Please design the diagonal that stiffens the left side of an aluminium cage, between the floor and the knee-high corner ahead of the seat. Measure from its lower node, on the axis of a 35 mm sill that runs fore and aft. The upper node lies 395 mm forward, 456 mm up and 5 mm outboard. Five tubes already meet there: a 35 mm side rail running fore and aft, a 30 mm post coming up from below, a 30 mm cross tube from inboard, and two 30 mm braces from ahead, one from below and one from above.

A 4 mm gusset for the lap belt will be welded to the diagonal's rear flank, up to 80 mm above the sill's axis. The worst case is a 3 g landing on the front feet: 3.5 kN of shear in this side of the cage, which you should assume the diagonal carries alone. The whole cage is welded and stands outdoors. Yearly need: 40.

The diagonal rises at 49°, so 3.5 kN of shear becomes 3.5 / sin 49° = 4.6 kN along it. A 30 × 2 mm tube of 6061-T6 has 176 mm² of wall and sees 26 MPa. If the load reverses, a free length of 603 mm buckles at about 32 kN. Strength is therefore ample. The diameter also keeps the tube narrower than the sill and the rail, which leaves room for a weld along both flanks.

The upper end is the hard part, since it lands where five tubes already meet. The two braces from ahead lie beyond the post and the rail, clear of this tube; the other three shape its end. I saw the tube to length and notch that end with three hole-saw passes, of 35, 30 and 30 mm. One 35 mm pass shapes the foot for the sill. The load then stays on the node's centre instead of bending the post.

A 3 mm hole in the underside vents the tube while it is welded shut. It lies halfway up, so water that gets in can't drain from the half below it. I therefore have the hole closed with neutral-cure silicone, which doesn't attack aluminium. That is done once the cage is painted and dry, since paint won't hold on silicone and any water inside would be shut in. The model shows the hole as it is drilled.

The model, in OpenSCAD:

```openscad
/*
Fore brace left.

The cage is laid out with x to the left, y rearward from the front boom and z up from the floor.
The finished tube lies in its own frame: its lower node is the origin, x runs up the tube, and -z is its underside.
*/

$fn = 96;

X = [1, 0, 0];
Y = [0, 1, 0];
Z = [0, 0, 1];
ROTOR_BASE = 1900;
CLAMP_BACK = 41;
RAIL_D = 35;
BRACE_D = 30;
TUBE_WALL = 2;
VENT_D = 3;  // each closed tube is vented for welding
END_PLATE_THICK = 6;
NOSE_Y = CLAMP_BACK + END_PLATE_THICK;
TAIL_Y = ROTOR_BASE - NOSE_Y;
RAIL_END_X = 173;
RAIL_NOSE_Z = 460;
RAIL_TAIL_Z = 596;
RAIL_BEND = [14, 6500];  // angle and radius
SILL_X = 220;
SILL_Z = 45;
KNEE_Y = 590;
FORE_BRACE_Y = 985;
STAND_OFF = 0.015;  // moves the straight notch down the tube so that it just meets the curved rail

function unit(v) = v / norm(v);

// The side rail: an arc that bows outward, its turn measured from the middle
nose = [RAIL_END_X, NOSE_Y, RAIL_NOSE_Z];
tail = [RAIL_END_X, TAIL_Y, RAIL_TAIL_Z];
chord = unit(tail - nose);
middle = (nose + tail) / 2;
radius = RAIL_BEND[1];
half_bend = RAIL_BEND[0] / 2;
bow = (norm(tail - nose) / 2 - radius * sin(half_bend)) * tan(half_bend)
    + radius * (1 - cos(half_bend));

function rail_point(turn) =
    middle + chord * radius * sin(turn) + X * (bow - radius * (1 - cos(turn)));
function rail_heading(turn) = chord * cos(turn) - X * sin(turn);

// The brace runs from the sill up to the knee
knee_turn = asin((KNEE_Y - middle.y) / (chord.y * radius));
knee = rail_point(knee_turn);
foot = [SILL_X, FORE_BRACE_Y, SILL_Z];
length = norm(knee - foot);

// The tube's own frame
x_dir = unit(knee - foot);
z_dir = unit(Z - x_dir * x_dir.z);
y_dir = cross(z_dir, x_dir);

function local(v) = [v * x_dir, v * y_dir, v * z_dir];

// The rail's notch follows its heading a little behind the knee, where the brace is seated
lean = -(x_dir * rail_heading(knee_turn));
seat_run = 0.8 * RAIL_D / 2 * lean / sqrt(1 - lean * lean);
seat_turn = knee_turn + seat_run / radius * 180 / PI;
rail_way = rail_heading(seat_turn);
rail_node = rail_point(seat_turn) - rail_way * seat_run;

// A pass of the hole saw through point along way; it stops at the point if the other tube ends there
module notch(point, way, d, ends = false) {
    skew = sqrt(1 - way.x * way.x);
    reach = round((BRACE_D + d * abs(way.x)) / 2 / skew + 6);
    translate(point)
        rotate([0, acos(way.z), atan2(way.y, way.x)])
            translate([0, 0, -reach])
                cylinder(r = d / 2 + 0.01, h = ends ? reach : 2 * reach);
}

difference() {
    rotate([90, 0, 90])
        linear_extrude(length)
            difference() {
                circle(d = BRACE_D);
                circle(r = BRACE_D / 2 - TUBE_WALL);
            }

    // sill
    notch([0, 0, 0], local(Y), RAIL_D);
    // side rail
    notch(local(rail_node - foot) - [STAND_OFF, 0, 0], local(rail_way), RAIL_D);
    // knee post
    notch([length, 0, 0], local(unit(knee - [SILL_X, KNEE_Y, SILL_Z])), BRACE_D, ends = true);
    // knee tube
    notch([length, 0, 0], local(X), BRACE_D, ends = true);

    translate([length / 2 + 8, 0, -BRACE_D / 2])
        cylinder(d = VENT_D, h = 4 * TUBE_WALL, center = true);  // closed with silicone once the cage is painted and dry
}
```
